- Lower half of a grill handle, where the fingers pull. It also clamps the handle's metal bracket.
- Datum: the hot sheet under the handle's centre; heights are from there, x along the grip.
- Bracket: strip ends 14 wide and 2 thick, lying from x = ±37 to ±51 with undersides at height 57. Inside its bends it is free out to ±47.
- Upper half: closes at height 57. Its opening is 73.5 long, with pockets 16.5 wide beyond that. At the centre it has a seat with its underside at 61. At the seam it is 26 wide in the middle, with sides bowed to a radius of 450; below, they taper in by 3°. Its ends reach down to 39.5 as sockets, 83 apart at the foot, and the finger rest lies flush between them.
- Screw: 3.5 mm tapping, from above, tip at height 50.
- Two screw heads stand 8 high at x = ±33.5; keep 30 mm free for fingers.
- A pull of 50 N, warm metal, grease.
- Make 150,000 a year.

The fingers bear on the underside, so it is scalloped: 47 mm above the sheet at the ridge in the middle and 50 in the finger hollow on either side of it. That leaves well over 30 mm, even above the screw heads.

At each end a heel, 16 mm wide, runs out to x = 47 under the bracket's turned-in strip. When the single screw is driven, the strip is trapped between the two halves. The screw bites in a 7.5 mm post with a 3 mm pilot hole. The post rises to 61 to meet the upper half's seat, and the hole reaches just past the screw's tip.

I mould it in PA6-GF30, stiff enough for the clamp and the warm metal. It is hollow from above with 2.4 mm walls, so it cools evenly, and drafted from the seam for a simple two-plate tool. Its heels fit the upper half's pockets with 0.25 mm of play a side.

The model, in CadQuery:

```python
"""Finger rest. Finger rest: lies under the bracket's turned-in ends, and takes the grip screw in its post."""

import math

import cadquery as cq

DRAFT = 1
BRACKET_L = 102
BRACKET_T = 2
BRACKET_R = 2  # the strip's least bend radius
SOCKET_Z = 39.5
SEAM_Z = 57
ARCH_Z = 54.5
HEEL_Z = 42
GRIP_W = 26
GRIP_SIDE_R = 450
ARCH_X = 28
SEAM_X = 36.5
SOCKET_IN = 41.5
CHEEK_TAPER = 3
SCALLOPS, BELLY_W, BELLY_R, HEEL_W = [(0, 47), (16.5, 50), (27, 48.5), (36, 52)], 19.5, 2.5, 16
GRIP_WALL = 2.4
GRIP_PLAY = 0.25
HEEL_X = BRACKET_L / 2 - BRACKET_T - BRACKET_R
POST_Z = 61
POST_D = 7.5
PILOT_D = 3


def drafted(length, width, z0, z1):
    """The rectangle, laid at z0 and drawn to z1, narrowing by the draft angle."""
    return cq.Workplane("XY", origin=(0, 0, z0)).rect(length, width).extrude(z1 - z0, taper=DRAFT)


def peg(d, z0, z1, angle=DRAFT, y=0):
    """A round peg from z0 down to z1, narrowing by the angle."""
    h = z0 - z1
    end_r = d / 2 - h * math.tan(math.radians(angle))
    return cq.Solid.makeCone(d / 2, end_r, h, cq.Vector(0, y, z0), cq.Vector(0, 0, -1))


def finger_arch(wall=0):
    """The opening for the hand between the two sockets, wider by wall."""
    x, z = SOCKET_IN + wall, ARCH_Z + wall
    return (
        cq.Workplane("XZ")
        .moveTo(x, SOCKET_Z)
        .bezier([(x - 0.5, z), (ARCH_X, z)], includeCurrent=True)
        .lineTo(-ARCH_X, z)
        .bezier([(0.5 - x, z), (-x, SOCKET_Z)], includeCurrent=True)
        .close()
        .extrude(GRIP_W, both=True)
    )


def belly(wall=0):
    """The scalloped underside of the grip; with wall, the room inside it."""
    wave = [(-x, z + wall) for x, z in SCALLOPS[:0:-1]] + [(x, z + wall) for x, z in SCALLOPS]
    below = (
        cq.Workplane("XZ")
        .moveTo(*wave[0])
        .spline(wave[1:], includeCurrent=True)
        .lineTo(SEAM_X, SOCKET_Z)
        .lineTo(-SEAM_X, SOCKET_Z)
        .close()
        .extrude(GRIP_W, both=True)
    )
    return (
        drafted(2 * (wave[-1][0] - wall), BELLY_W - 2 * wall, SEAM_Z, HEEL_Z)
        .cut(below)
        .edges()
        .filter(lambda e: e.Length() > SEAM_X and e.Center().z < ARCH_Z)
        .fillet(max(BELLY_R - wall, 1))
    )


floor = SCALLOPS[0][1] + GRIP_WALL
trough = (
    cq.Sketch()
    .rect(2 * (HEEL_X - GRIP_WALL), HEEL_W - 2 * GRIP_WALL)
    .vertices()
    .fillet(1)
)
hollow = (
    cq.Workplane("XY", origin=(0, 0, SEAM_Z))
    .placeSketch(trough)
    .extrude(HEEL_Z + GRIP_WALL - SEAM_Z, taper=DRAFT)
    .cut(finger_arch(GRIP_WALL))
    .union(belly(GRIP_WALL))
)

# the grip's cheeks: two long arcs
side_y = GRIP_SIDE_R - GRIP_W / 2
rest = (
    drafted(2 * (SEAM_X - GRIP_PLAY), 2 * GRIP_W, SEAM_Z, HEEL_Z)
    .union(drafted(2 * HEEL_X, HEEL_W, SEAM_Z, HEEL_Z))
    .intersect(cq.Workplane(obj=peg(2 * GRIP_SIDE_R, SEAM_Z, HEEL_Z, CHEEK_TAPER, -side_y)))
    .intersect(cq.Workplane(obj=peg(2 * GRIP_SIDE_R, SEAM_Z, HEEL_Z, CHEEK_TAPER, side_y)))
    .cut(finger_arch())
    .union(belly())
    .cut(hollow)
    .union(cq.Workplane(obj=peg(POST_D, POST_Z, floor - 0.5, -DRAFT)))
    .cut(cq.Workplane(obj=peg(PILOT_D, POST_Z, floor, DRAFT / 2)))
)

result = rest
```
